A robot's turning column finds its zero angle by a sprung probe that drops into a mark on the fixed base. Design what carries that mark; 300 are needed a year. It stands in a 16 mm reamed hole, 22 mm deep, in a machined seat on the base casting. Measured upward from that seat, the probe's 4 mm tip rests at 433 mm and should stand 1 mm off the marked face, and the column's rim sweeps past at 436 mm. A drum wall comes within 22 mm of the hole's axis. The probe may push sideways with 1 N, and the mark must then move less than 0.02 mm. It must never work loose.

The probe's rest position puts the marked face 432 mm above the seat, which also clears the moving rim by 4 mm. The rest is a question of stiffness.

A 25 mm round bar bends 0.007 mm under 1 N at the top. At 12 mm diameter it would bend about 0.13 mm. The 25 mm bar also stays 9.5 mm clear of the drum.

It is turned from bright C45. A 16 mm spigot, 20 mm long, is ground 0.035 mm over the hole and pressed in until the shoulder sits on the seat. The press fit alone holds it, and the shoulder sets the height.

The mark is a cone in the middle of the top face, 5 mm wide at the mouth and narrowing to a 2 mm hole. Being on the axis, it needs no turning to an angle at assembly. Blackening gives light protection without building up on the spigot.

CAD program (build123d, mm):

```python
"""Zero post."""

import math
from typing import NamedTuple
from build123d import *

X = Vector(1, 0, 0)
Z = Vector(0, 0, 1)
CUT = Mode.SUBTRACT
DRIVE_FIT = 0.035  # interference of the spigot, which only its fit holds
LEAD_IN = 0.5
PITCH = {3: 0.5, 4: 0.7, 5: 0.8, 6: 1, 8: 1.25, 10: 1.5, 12: 1.75, 16: 2, 20: 2.5, 24: 3}
DOWEL_SEAT = 20
LUGS = (90, 210, 330)
LUG_R = 284
FOOT_H = 40
DRUM_TOP = 470
ZERO_POST_D = 25


class Holes(NamedTuple):
    """A row of like holes. kind: drill, tap, ream or flat (counterbore, spot face); above: metal that stands before the mouth; fine: the pitch of a fine thread."""
    name: str
    spots: list
    way: Vector
    d: float
    depth: float
    kind: str = "drill"
    through: bool = True
    above: float = 0
    sink: float = 0
    fine: float = 0

    @property
    def pitch(self):
        return self.fine or PITCH[self.d]


class Turned(NamedTuple):
    """A turned piece along z: where it starts, and each step's diameter and end, outside and inside."""
    start: float
    outside: list
    inside: list


def facing(at, way, across=None):
    """A frame at a point, with its z along way."""
    way = Vector(way)
    return Location(Plane(Vector(at), across or (X if abs(way.X) < 0.01 else Z.cross(way)), way))


def polar(r, angle, z=0):
    return Vector(r * math.cos(math.radians(angle)), r * math.sin(math.radians(angle)), z)


def outline(points, plane=Plane.XY, radius=0):
    """A sketch through corners (u, v) or (u, v, radius)."""
    with BuildSketch() as sketch:
        Polygon(*[p[:2] for p in points], align=None)
        for p in points:
            if r := p[2] if len(p) > 2 else radius:
                fillet(sketch.vertices().sort_by_distance((*p[:2], 0))[0], r)
    face = sketch.face()
    return plane * (face if face.normal_at().Z > 0 else -face)


def turned(profile, frame=Location(), mode=Mode.ADD):
    """Revolves (radius, height) corners about the z of a frame."""
    revolve(frame * outline(profile, Plane.XZ), Axis(frame), mode=mode)


def stepped(start, steps, sense=1):
    """(radius, height) corners of a row of steps, outside or, with sense -1, inside. The ends and all shoulders from 1.4 high have a lead-in."""
    corners, sizes = [], [None, *[d for d, _ in steps], None]
    for k, (d, end) in enumerate(steps):
        for z, way, beside in ((start, 1, sizes[k]), (end, -1, sizes[k + 2])):
            if d and (beside is None or sense * (d - beside) > 2.8):
                corners += [(d / 2 - sense * LEAD_IN, z), (d / 2, z + way * LEAD_IN)][::way]
            elif d != beside:
                corners.append((d / 2, z))
        start = end
    return corners


def turned_steps(form):
    turned(stepped(form.start, form.outside) + stepped(form.start, form.inside, -1)[::-1])


def make_turned(form, holes=()):
    with BuildPart() as part:
        turned_steps(form)
        drill(*holes)
    return part.part


def drill(*rows):
    for row in rows:
        mouths = [facing(Vector(p), row.way) for p in row.spots]
        up = (Align.CENTER, Align.CENTER, Align.MIN)
        with Locations(*[m * Pos(0, 0, -row.above) for m in mouths]):
            Cylinder(row.d / 2, row.depth + row.above, align=up, mode=CUT)
        with Locations(*mouths):
            if row.kind == "tap" and not row.through:
                Cylinder(round(row.d - row.pitch + 0.01, 1) / 2, row.depth + 2 * row.pitch, align=up, mode=CUT)
            if row.sink:
                Cone(row.sink / 2, row.d / 2, (row.sink - row.d) / 2, align=up, mode=CUT)


def zero_notch(at, way):
    """The cone that a gauge's probe drops into when its axis stands at zero."""
    return Holes("zero notch", [at], way, 2, 3, through=False, sink=5)


def zero_mark(d, height, spigot):
    """A post whose spigot is pressed into a reamed hole, and the notch in its top."""
    return Turned(-DOWEL_SEAT, [(spigot + DRIVE_FIT, 0), (d, height)], [(0, height)]), [zero_notch(Z * height, -Z)]


ZERO_POST_AT = polar(LUG_R, LUGS[0], FOOT_H - 2)
ZERO_POST = zero_mark(ZERO_POST_D, DRUM_TOP - ZERO_POST_AT.Z, 16)

result = make_turned(*ZERO_POST)
```
